The feedback unit at the tail of a servo motor needs a lid that keeps out coolant mist to IP65 and carries the signal socket; the yearly number is 4,000. The motor's rear shield meets it at a shoulder, taken here as zero, with a 104 mm pilot that reaches back to 5 and holds an O-ring, and with four M4 threads opening at 5 on a 94 mm circle, at 45 degrees to the vertical; their screws have sealing washers under the heads. Inside, an 82 mm circuit board and its headers reach back to 31.4, the headers and their plugs staying at least 18.7 mm off the axis, the socket's throat is just under 20 mm across, and its 26 mm square flange has four M2.5 screws on a 19.8 mm square; the lid may reach 50 mm back and 130 mm across.

A thin, deep cup with bosses is a pressure die casting. In A380 the wall can be 3 mm at the mouth and 3.5 mm at the end, with 1 degree of draft outside and 1.5 inside.

Long M4 screws through a thin lid would bow its end wall. Four 8 mm columns therefore run along the inside of the wall and end level with the shield's threads, so the clamping load goes straight down them. They are cored for 17.5 mm, which shortens the drilling.

Only the mouth is bored, to 104 mm, for the O-ring. On the end, a 29 mm square pad stands 2.5 mm proud, so facing it gives the socket's gasket a flat seat. Small bosses behind the pad give 8.5 mm of metal, which keeps the M2.5 holes blind and closed to water. The 20 mm throat is cored.

The part in CadQuery (millimetres):

```python
"""Feedback cover, built about Z with its mouth down: the shield's shoulder, zero in the brief, lies at z = 246."""

from math import radians, tan
import cadquery as cq

LEAD_IN = 0.5
CLEARANCE = {2: 2.2, 2.5: 2.9, 3: 3.4, 4: 4.5, 6: 6.6}
PITCH = {2.5: 0.45, 3: 0.5, 4: 0.7, 5: 0.8, 6: 1}
CAST_DRAFT = 2
CAST_FILLET = 1.5
DIE_DRAFT, CORE_DRAFT, DIE_STOCK = 1, 1.5, 0.5  # pressure die castings
REAR_PILOT_D = 104
PILOT_L = 5
SEAM_AT = 246
END_AT = 283
BACK_AT = SEAM_AT + PILOT_L
COVER_D, COVER_EDGE = 110, 2
COVER_END_WALL = 3.5
COVER_CIRCLE, COLUMN_D, COLUMN_CORED = 94, 8, 18
SOCKET_PITCH = 19.8
SOCKET_HOLE = 20
SOCKET_PAD = 29
SOCKET_PAD_H = 2.5
SOCKET_THREAD, SOCKET_BOSS_D, SOCKET_BOSS_H = (2.5, 5.5), 6, 2.5
FOOT_R = 3


def lean(depth, angle=CAST_DRAFT):
    """What a drafted wall gains over its depth."""
    return depth * tan(radians(angle))


def turned(corners):
    """The round piece revolved about Z from a half section with corners (radius, z)."""
    return cq.Workplane("XZ").polyline(corners).close().revolve(360, (0, 0, 0), (0, 1, 0))


def at_screws(shape, z):
    """Copies of a shape at the four cover screws, turned to face outwards."""
    return (cq.Workplane("XY", origin=(0, 0, z))
            .polarArray(COVER_CIRCLE / 2, 45, 360, 4)
            .eachpoint(lambda loc: shape.moved(loc), True))


def at_socket_screws(shape, z):
    """Copies of a shape at the four screws of the feedback socket."""
    return (cq.Workplane("XY", origin=(0, 0, z))
            .rarray(SOCKET_PITCH, SOCKET_PITCH, 2, 2)
            .eachpoint(lambda loc: shape.moved(loc), True))


def tap_drill_depth(size, depth):
    return depth + 3 * PITCH[size]


def tapped_hole(size, depth):
    """A blind tapped hole that runs down from the origin: thread, tap drill and drill point."""
    core, drilled = (size - PITCH[size]) / 2, tap_drill_depth(size, depth)
    return turned([(0, 0), (size / 2, 0), (size / 2, -depth), (core, -depth), (core, -drilled),
                   (0, -drilled - lean(core, 20))])


def feedback_cover_casting():
    """The cover as it leaves the die, which parts at its mouth."""
    mouth, floor, inside = SEAM_AT - DIE_STOCK, END_AT - COVER_END_WALL, REAR_PILOT_D / 2 - DIE_STOCK
    pad_top = END_AT + SOCKET_PAD_H + DIE_STOCK
    casting = turned([
        (inside, mouth), (COVER_D / 2, mouth), (COVER_D / 2 - lean(END_AT - mouth, DIE_DRAFT), END_AT),
        (0, END_AT), (0, floor), (inside - lean(floor - mouth, CORE_DRAFT), floor)])
    casting = casting.edges("%CIRCLE").edges(">>Z[-2]").fillet(CAST_FILLET)
    casting = casting.faces(">Z").edges("%CIRCLE").fillet(COVER_EDGE)

    # Columns along the wall, which carry the screws' load to the rear shield
    r, reach = COLUMN_D / 2, (REAR_PILOT_D - COVER_CIRCLE) / 2
    column = (cq.Workplane("XY")
              .moveTo(0, r)
              .threePointArc((-r, 0), (0, -r))
              .lineTo(reach, -r)
              .lineTo(reach, r)
              .close()
              .extrude(floor - BACK_AT + 2 * DIE_STOCK, taper=-CORE_DRAFT))
    casting = casting.union(at_screws(column.val(), BACK_AT - DIE_STOCK))
    cored = cq.Solid.makeCone(CLEARANCE[4] / 2 + lean(COLUMN_CORED, DIE_DRAFT), CLEARANCE[4] / 2 - 0.2, COLUMN_CORED)
    casting = casting.cut(at_screws(cored, BACK_AT - DIE_STOCK))

    # Bosses, pad and cored hole for the feedback socket
    boss = cq.Solid.makeCone(SOCKET_BOSS_D / 2, SOCKET_BOSS_D / 2 + lean(SOCKET_BOSS_H, 4), SOCKET_BOSS_H)
    casting = casting.union(at_socket_screws(boss, floor - SOCKET_BOSS_H))
    pad = (cq.Workplane("XY", origin=(0, 0, END_AT))
           .placeSketch(cq.Sketch().rect(SOCKET_PAD, SOCKET_PAD).vertices().fillet(FOOT_R))
           .extrude(pad_top - END_AT, taper=10))
    casting = casting.union(pad)
    casting = casting.edges(cq.selectors.BoxSelector(
        (-SOCKET_PAD / 2 - 1, -SOCKET_PAD / 2 - 1, END_AT - 0.1),
        (SOCKET_PAD / 2 + 1, SOCKET_PAD / 2 + 1, END_AT + 0.1), boundingbox=True)).fillet(1)
    socket_hole = cq.Solid.makeCone(SOCKET_HOLE / 2 + lean(pad_top - floor, 4), SOCKET_HOLE / 2, pad_top - floor)
    return casting.cut(cq.Workplane(obj=socket_hole.moved(cq.Location((0, 0, floor)))))


COVER_BORE_PROFILE = [(REAR_PILOT_D / 2 + LEAD_IN, SEAM_AT), (REAR_PILOT_D / 2, SEAM_AT + 2 * LEAD_IN),
                      (REAR_PILOT_D / 2, BACK_AT), ((COVER_CIRCLE - COLUMN_D) / 2 - 1, BACK_AT)]

# Mouth and socket pad are faced to length
cover = feedback_cover_casting().intersect(
    cq.Workplane("XY", origin=(0, 0, SEAM_AT)).circle(COVER_D).extrude(END_AT + SOCKET_PAD_H - SEAM_AT))
cover = cover.cut(turned([(0, SEAM_AT), *COVER_BORE_PROFILE, (0, COVER_BORE_PROFILE[-1][1])]))
cover = (cover.copyWorkplane(cq.Workplane("XY", origin=(0, 0, END_AT)))
         .polarArray(COVER_CIRCLE / 2, 45, 360, 4)
         .hole(CLEARANCE[4]))
cover = cover.cut(at_socket_screws(tapped_hole(*SOCKET_THREAD).val(), END_AT + SOCKET_PAD_H))

result = cover
```
